To end a piston's upward stroke at an adjustable height, this part rides in an M45 × 1 ring thread between the body's ledge (height 0) and the head's underside at 7.5 mm, and must travel 3.5 mm. At its highest it stops the piston's 31.9 mm top face at −1 mm, with up to 621 N at 8 bar; the piston works in a 32 mm bore. A return spring, 20 mm outside, pushes up on it at 6.5 mm with 45 N, and a 15 mm bush in it guides the piston's stem, whose 20 mm collar comes down to 9.5 mm inside the head's 27 mm cavity. On a 19 mm radius stand two opposite 3 mm dowels, to stop it turning, and three fixed 5.5 mm spacers at 30°, 150° and 270° from one dowel. Air above the piston must escape; 300 a year.

The gap of 7.5 mm less 3.5 mm of travel leaves a flange 4 mm thick, which carries the thread. The piston has to stop lower than the flange can reach, so a skirt 24 mm outside and 21 mm inside hangs 4.5 mm below it and enters the bore. After its edge breaks it bears on about 71 mm²: 621 / 71 = 9 MPa, light for brass.

The skirt's inside continues as the spring's pocket, 3 mm up into the flange. A 24 mm hub rises 1.5 mm into the head's cavity and makes the bush's seat 2.5 mm long, still 0.5 mm below the collar.

Thread, stop face and seat are turned in one chucking of C360, so they run true to each other. Then come two 3.1 mm holes for the dowels, three open notches 6.3 mm wide for the spacers, and three 2 mm vents outside the skirt.

The model, in build123d:

```python
"""Stop disc, head side up. z = 0 is the flange's underside, 3.5 mm above the body's ledge at the highest setting."""

from build123d import *

EDGE, BREAK = 0.3, 0.2  # lead-in chamfer, edge break
TIE_R = 19
TIE_ANGLE = 60
BRIDGE_ANGLE = 90
RING_M = 45
DISC_T, DISC_H, DISC_HUB, DISC_SKIRT = 4, 5.5, 24, 4.5  # the piston lands on the skirt
POCKET_D, POCKET_DEPTH = 21, 3  # for the return spring
DISC_NOTCH, DISC_PIN_HOLE, DISC_VENT, DISC_VENT_R = 6.3, 3.1, 2, 13.5
STEM_BUSH_D = 15


def outline(*corners):
    """A turned outline as (radius, z), from corners (diameter, z) or (diameter, z, chamfer)."""
    points = [Vector(c[0] / 2, c[1]) for c in corners]
    path = []
    for k, (corner, at) in enumerate(zip(corners, points)):
        if len(corner) == 2:
            path.append(at)
        else:
            path += [at + (points[n % len(points)] - at).normalized() * corner[2] for n in (k - 1, k + 1)]
    return [(p.X, p.Y) for p in path]


def half_section(*corners):
    """The half section of a turned piece, to revolve about Z."""
    with BuildSketch(Plane.XZ) as half:
        with BuildLine():
            Polyline(*outline(*corners), close=True)
        make_face()
    return half.sketch


def chamfered_hole(d, depth, lead=EDGE):
    CounterSinkHole(d / 2, d / 2 + lead, depth, 90)


with BuildPart() as disc:
    revolve(half_section(
        (POCKET_D, -DISC_SKIRT, EDGE), (POCKET_D, POCKET_DEPTH), (STEM_BUSH_D, POCKET_DEPTH, EDGE), (STEM_BUSH_D, DISC_H),
        (DISC_HUB, DISC_H, EDGE), (DISC_HUB, DISC_T), (RING_M, DISC_T, EDGE), (RING_M, 0, EDGE),
        (DISC_HUB, 0), (DISC_HUB, -DISC_SKIRT, BREAK)), Axis.Z)
    # Notches that pass the spacers
    with BuildSketch():
        with PolarLocations(RING_M / 2, 3, TIE_ANGLE):
            SlotCenterToCenter(RING_M - 2 * TIE_R, DISC_NOTCH)
    extrude(amount=DISC_T, mode=Mode.SUBTRACT)
    with Locations(Rot(180, 0, 0)):
        with PolarLocations(TIE_R, 2, BRIDGE_ANGLE):
            chamfered_hole(DISC_PIN_HOLE, DISC_T)
    with PolarLocations(DISC_VENT_R, 3):
        Hole(DISC_VENT / 2)

result = disc.part
```
